On a rover, a door and a battery must be released by hand, without tools, and stay shut while driving. This part turns on a shoulder screw, 5 across and 3.7 long under its head, and shares that length with a wave washer that needs 0.7. With the pivot as datum, the top edge of the thing held lies 14 below it at the door and 12 below it at the battery; the held face lies at most 0.5 behind the part's back. Two of them hold the 3 kg battery; a 3 g jolt puts about 45 N on each, square to the face. One design should serve all three places, six pieces a year.

A flat piece of 3 mm aluminium 6061, cut by laser, fills the screw's 3.7 shoulder together with the squeezed washer, which gives the friction that keeps it where it is turned.

It is a lobe with a long and a short end. The long end reaches 28 below the pivot, so it laps the door by 14 and the battery by 16. It is 20 wide: a quarter turn leaves only 10 below the pivot, which frees even the nearer edge by 2. The short end reaches 17 and gives the fingers something to push; turned right round, it would still catch, so a quarter turn is the open position.

Jolted, the battery bends it at the 5.3 hole: 45 N × 20 mm on 12 × 3 mm of metal is 50 MPa, far below yield.

The model, in build123d:

```python
"""Turn button."""

import math
from build123d import *

GUSSET = 3
LATCH_WIDE = 20
LATCH_REACH = 18


class Holes(BasePartObject):
    """A pattern of (diameter, depth, points)."""

    def __init__(self, pattern):
        holes = [Solid.make_cylinder(d / 2, depth, Plane((x, y, -depth))) for d, depth, points in pattern for x, y in points]
        super().__init__(Part(holes), mode=Mode.SUBTRACT)


class Lobe(BaseSketchObject):
    """Two circles and the tangents between them."""

    def __init__(self, p, rp, q, rq, mode=Mode.ADD):
        p, q = Vector(p), Vector(q)
        along = (q - p).normalized()
        left, right = (along.rotate(Axis.Z, way * math.degrees(math.acos((rp - rq) / (q - p).length))) for way in (1, -1))
        edges = [
            Edge.make_three_point_arc(p + left * rp, p - along * rp, p + right * rp),
            Edge.make_line(p + right * rp, q + right * rq),
            Edge.make_three_point_arc(q + right * rq, q + along * rq, q + left * rq),
            Edge.make_line(q + left * rq, p + left * rp),
        ]
        super().__init__(Face(Wire(edges)), mode=mode)


def plate(outline, thickness, holes):
    """A flat piece: its outline, and holes as (diameter, points)."""
    with BuildPart() as flat:
        extrude(outline, thickness)
        with Locations((0, 0, thickness)):
            Holes([(d, thickness, points) for d, points in holes])
    return flat.part


with BuildSketch() as outline:
    Lobe((0, -LATCH_REACH), LATCH_WIDE / 2, (0, LATCH_REACH / 2), LATCH_WIDE / 2 - 2)

result = plate(outline.sketch, GUSSET, [(5.3, [(0, 0)])])
```
